This part holds the front end of a metronome's pendulum shaft, and it must also catch the pendulum if someone flings it. Take the pendulum's axis at the front plate's face as datum, forward positive.

The shaft's front pivot is 0.8 mm in diameter, starts at 6.6 mm and ends at 8.8 mm. It carries a 21 g pendulum, swings all day and runs in clock oil. A flat rod 3 mm wide lies across the shaft from 5.4 to 6.2 mm, in a hub of 7 mm diameter that reaches 6.8 mm. The rod needs 50° of free swing to each side and must be stopped before 70°. While it runs, nothing else on the pendulum comes within 14 mm of the axis. Stay within 12 mm of the plate.

Two M2 screws come through the plate from behind, 10 mm to either side of the axis, and stand 4.2 mm proud of it. The part is in full view. We make 100,000 a year.

A bar on two legs spans the hub and leaves the rod free above and below. Die-cast zinc gives legs, bar and bearing boss in one shot, and chrome suits a part in full view.

The legs do the stopping. They are 4.5 mm wide and about 15.5 mm apart, so the rod's edge meets their rounded corners at 59.5°. The whole bridge is 24.8 × 6.4 mm, which keeps its corners inside the 14 mm radius.

The legs are 8.1 mm long. A boss 0.8 mm high brings the bearing's mouth back to 7.3 mm, 0.5 mm clear of the hub. The bore is 0.9 mm and 2 mm deep, so the pivot's tip has 0.5 mm to spare, and a 1.5 mm countersink holds the oil. The bar bows to 2.4 mm thick in the middle, which closes the bore at the front.

Such fine holes are drilled after casting. The legs are tapped M2, 5 mm deep, for the 4.2 mm of screw.

The part in CadQuery (millimetres):

```python
"""Bridge."""

import cadquery as cq

BRIDGE_W, BRIDGE_H, BRIDGE_R = 24.8, 6.4, 1.6
LEG_W, LEG_L, BAR_T, BAR_BOW, SEAM = 4.5, 8.1, 1.9, 0.5, 0.15
BRIDGE_SCREW_X, BRIDGE_TAP, BRIDGE_DRILL = 10, 5, 5.8
PIVOT_BORE = 0.9
PIVOT_BOSS = 0.8
PIVOT_DEPTH = 2
OIL_SINK = 1.5


def turned(points):
    """A solid of revolution about z through (radius, z) points."""
    return cq.Workplane("XZ").polyline(points).close().revolve()


def drilled(d, depth, sink=0):
    """A blind hole that runs up from z = 0 and ends in the drill's point; its mouth may be countersunk."""
    mouth = [(sink / 2, 0), (d / 2, (sink - d) / 2)] if sink else [(d / 2, 0)]
    return turned([(0, 0), *mouth, (d / 2, depth), (0, depth + 0.3 * d)])


drill = True

bar = cq.Sketch().rect(BRIDGE_W, BRIDGE_H).vertices().fillet(BRIDGE_R).reset()
bow = BRIDGE_W**2 / 8 / BAR_BOW
bow_cylinder = (
    cq.Workplane("XZ", origin=(0, 0, LEG_L + BAR_T + BAR_BOW - bow))
    .circle(bow)
    .extrude(BRIDGE_H, both=True)
)
bridge = (
    cq.Workplane("XY", origin=(0, 0, LEG_L))
    .placeSketch(bar)
    .extrude(BAR_T + BAR_BOW + 1, taper=1.5)
    .intersect(bow_cylinder)
    .faces(">Z")
    .edges()
    .fillet(0.5)
)

leg_section = (
    cq.Sketch()
    .rect(LEG_W, BRIDGE_H - 2 * SEAM)
    .vertices(">X")
    .fillet(BRIDGE_R - SEAM)
    .reset()
    .vertices("<X")
    .fillet(0.5)
    .reset()
)
leg = (
    cq.Workplane("XY", origin=(BRIDGE_W / 2 - SEAM - LEG_W / 2, 0, LEG_L))
    .placeSketch(leg_section)
    .extrude(-LEG_L, taper=0.7)
)
bridge = bridge.union(leg).union(leg.mirror("YZ"))

# the front bearing
boss = turned([(0, 0), (1.5, 0), (1.8, PIVOT_BOSS), (0, PIVOT_BOSS)])
bridge = bridge.union(boss.translate((0, 0, LEG_L - PIVOT_BOSS)))

if drill:
    pivot = drilled(PIVOT_BORE, PIVOT_DEPTH, OIL_SINK)
    bridge = bridge.cut(pivot.translate((0, 0, LEG_L - PIVOT_BOSS)))
    screw = drilled(1.6, BRIDGE_DRILL).union(
        cq.Workplane("XY").circle(1).extrude(BRIDGE_TAP)  # M2
    )
    for x in (-BRIDGE_SCREW_X, BRIDGE_SCREW_X):
        bridge = bridge.cut(screw.translate((x, 0, 0)))

result = bridge
```
